Inside a linear actuator's slider, 3 mm steel balls roll back unloaded from one end to the other, and this piece lines their way. It lies in a 5.05 mm hole through the 70 mm long aluminium slider, between two end caps whose ball ways are 3.3 mm wide. Grease arrives from a groove 2.5 mm wide, centred 6.5 mm from the slider's middle, which opens into the hole over about 125° of its circumference; the piece may lie at any angle in the hole and warm up by 30 °C, and 3,000 are needed a year.

Steel balls on bare aluminium would be noisy and wear it, so the lining is HDPE, which is quiet and stands grease. I turn it to length from tube of 5 × 3.3 mm. The bore matches the caps' ways and leaves a ball 0.15 mm all round. Both ends are chamfered by 0.25 mm so that balls don't catch on an edge.

It is 69.6 mm long. HDPE grows by about 0.3 mm over that length in 30 °C, and the 0.4 mm left free keeps it from pushing the caps off.

Four grease ports of 1.5 mm lie 90° apart. The groove uncovers 125°, so at least one port always meets it, however the sleeve is turned. They are 6.5 mm off the middle, so the sleeve must go in the right way round.

CAD program (CadQuery, mm):

```python
"""Return sleeve, along z from one end; the slider's middle is at half its length.

However it is turned about z, one of its four grease ports meets the slider's grease groove.
"""

import cadquery as cq

WAY_D = 3.3
SLEEVE_D = 5
SLEEVE_EDGE = 0.25
SLEEVE_PORT_D = 1.5
SLIDER_L = 70
SLEEVE_L = SLIDER_L - 0.4
GREASE_Y = 6.5


def ring(bore, outside, length, edge=0.0):
    part = cq.Workplane("XY").circle(outside / 2).circle(bore / 2).extrude(length)
    if edge:
        part = part.edges("%CIRCLE").chamfer(edge)
    return part


sleeve = ring(WAY_D, SLEEVE_D, SLEEVE_L, SLEEVE_EDGE)
for plane in ("XZ", "YZ"):
    port = (
        cq.Workplane(plane, origin=(0, 0, SLEEVE_L / 2 + GREASE_Y))
        .circle(SLEEVE_PORT_D / 2)
        .extrude(SLEEVE_D, both=True)
    )
    sleeve = sleeve.cut(port)

result = sleeve
```
